- Drives a mulcher's side cutter at 2,764 rpm from a 160 mm pulley at 1,831 rpm.
- Two SPA belts, 18 mm apart; the lower one's centre is 10.5 mm above the datum, the drive pulley's lower face.
- The cutter's arm floats up 9.5 degrees about a cross axis through the drive pulley's centre line, 18 mm above the datum. The drive pulley stays level, so the belts run askew there; this pulley tilts with the arm, and they reach it straight.
- Spindle: six splines, 21 × 25 mm. A 25 mm bore bearing's inner ring ends 8 mm below the datum; its outer ring must not be touched. The spindle ends 47.5 mm above the datum, with an M10 bolt and a 28 mm washer.
- Torque: about 16 N m.
- Dusty, inside a covered arm.
- 300 a year.

The speeds ask for 160 × 1,831 / 2,764 = 106 mm datum diameter. The rim then runs at 17 m/s, which is easy for cast iron, and iron wears well against dusty belts. I turn and groove it, then broach the splines.

The belts run askew only at the drive pulley, but I give this rim the same deep grooves. An SPA belt stands 2.5 mm above its datum line; I carry the groove walls up to 6.5 mm, so 4 mm of extra flank catches a belt that sways on its way here. Another 4 mm lies free below it. This makes the rim 119 mm across and 39 mm wide. At this diameter the grooves are cut at 34 degrees, as a small pulley bends the belt more and narrows its wedge.

Below, a 32 mm nose, 8 mm long, rests on the bearing's inner ring only. Above, a 44 mm hub ends at 48 mm, 0.5 mm past the spindle, so the washer clamps the pulley. The grooves and splines are masked for painting.

The model, in FreeCAD:

```python
"""Side pulley."""

from math import radians, tan

import FreeCAD as App
import Part
from FreeCAD import Vector

SIDES = (-1, 1)  # lower and upper flank of a groove
LEAD_IN = 0.5
SMALL_SPLINE = (25, 21, 4.9, 9)  # ISO 14, 6 x 21 x 25
SPLINE_PLAY = 0.2
PULLEY_Z = 187
PULLEY_W = 39
DRIVEN_D = 106
GROOVES, DATUM_W = (10.5, 28.5), 11  # SPA, cut deep as for a quarter-turn drive, like the drive pulley's
SMALL_GROOVE_ANGLE = 34  # ISO 4183: up to a datum diameter of 118 the grooves are steeper
GROOVE = (6.5, -11.5)
PULLEY_HUB_H = 48
SIDE_PULLEY_HUB_D = 44
SPINDLE_HOUSING_BORE = [96, (45, 101), (52, 179), (55, 181.15), (52, 185)]


def spline_ways(spline):
    """Broaches for the six ways of a splined hub."""
    outside, _, tooth, _ = spline
    length, width = outside + 2 * SPLINE_PLAY, tooth + SPLINE_PLAY
    way = Part.makeBox(length, width, 1000, Vector(-length / 2, -width / 2, -500))
    return [way.rotated(Vector(0, 0, 0), Vector(0, 0, 1), 60 * k) for k in range(3)]


def vee(datum, z, heights, angle):
    """An SPA section about that datum radius."""
    return [(datum + h, z + e * (DATUM_W / 2 + h * tan(radians(angle / 2)))) for e in SIDES for h in heights[::-e]]


def rim(datum_d):
    return datum_d + 2 * GROOVE[0]


bottom = SPINDLE_HOUSING_BORE[2][1] - PULLEY_Z
boss_r = 32 / 2
rim_r = rim(DRIVEN_D) / 2
hub_r = SIDE_PULLEY_HUB_D / 2
bore_r = SMALL_SPLINE[1] / 2

# Half section as (radius, z), up the outside and down the bore; open edges have a lead-in
section = [
    (boss_r - LEAD_IN, bottom),
    (boss_r, bottom + LEAD_IN),
    (boss_r, 0),
    (rim_r - LEAD_IN, 0),
    (rim_r, LEAD_IN),
]
for z in GROOVES:
    section += vee(DRIVEN_D / 2, z, GROOVE, SMALL_GROOVE_ANGLE)
section += [
    (rim_r, PULLEY_W - LEAD_IN),
    (rim_r - LEAD_IN, PULLEY_W),
    (hub_r, PULLEY_W),
    (hub_r, PULLEY_HUB_H - LEAD_IN),
    (hub_r - LEAD_IN, PULLEY_HUB_H),
    (bore_r + LEAD_IN, PULLEY_HUB_H),
    (bore_r, PULLEY_HUB_H - LEAD_IN),
    (bore_r, bottom + LEAD_IN),
    (bore_r + LEAD_IN, bottom),
]

points = [Vector(r, 0, z) for r, z in section]
face = Part.Face(Part.makePolygon(points + points[:1]))
pulley = face.revolve(Vector(0, 0, 0), Vector(0, 0, 1), 360)

for way in spline_ways(SMALL_SPLINE):
    pulley = pulley.cut(way)

result = pulley.removeSplitter()
Part.show(result)
```
